Design the follower that guides a book rack's plate on its linkage. It runs 97 mm up and down a vertical slot each time the rack is opened or shut, dry and unlubricated.

The slot is 6.58 mm wide after painting, in steel 1.03 mm thick over the paint. The follower turns on a steel journal of 4.7 mm diameter and 3.8 mm length. At the back the journal ends at a 5.2 mm shoulder, and at the front at a fixed washer of 9.5 mm diameter. The links begin 2.5 mm behind the plate's bare rear face, and the follower must keep plate and links apart. The washer must not pinch the plate.

The side load is up to 20 N. In two of the rack's four plates the follower also meets the slot's end at full opening and stops the rack. Yearly need: 240,000.

Dry sliding on paint and on a steel journal, in this number, suits moulded acetal. One piece does both jobs: a neck guides the plate and a flange spaces it from the links.

The neck is 6.4 mm in diameter, which leaves 0.18 mm in the painted slot. It is 1.3 mm long against 1.03 mm of painted plate, so the washer meets the neck before it can pinch the plate. A 20 N load on the neck is 20 / (6.4 × 0.91) = 3.4 MPa over the projected area.

The flange is 2.3 mm thick, to fill the gap to the links with a little play. At 11 mm across, it overlaps the 6.7 mm bare slot by about 2.1 mm on each side and cannot pull through.

The bore is 4.8 mm, 0.1 mm over the journal, and leaves a 0.8 mm wall in the neck. The mould parts at the back of the flange and needs no side action. The gate is on the flange's rim, away from the running faces.

The model, in FreeCAD:

```python
"""Slide bush."""

import FreeCAD as App
import Part
from FreeCAD import Vector

SPACER_T = 2.3
BUSH_D, BUSH_BORE, NECK_D, NECK_L = 11, 4.8, 6.4, 1.3

spacer = Part.makeCylinder(BUSH_D / 2, SPACER_T, Vector(0, 0, -SPACER_T))
neck = Part.makeCylinder(NECK_D / 2, NECK_L)
bore = Part.makeCylinder(BUSH_BORE / 2, SPACER_T + NECK_L + 2, Vector(0, 0, -SPACER_T - 1))

result = spacer.fuse(neck).cut(bore).removeSplitter()
Part.show(result)
```
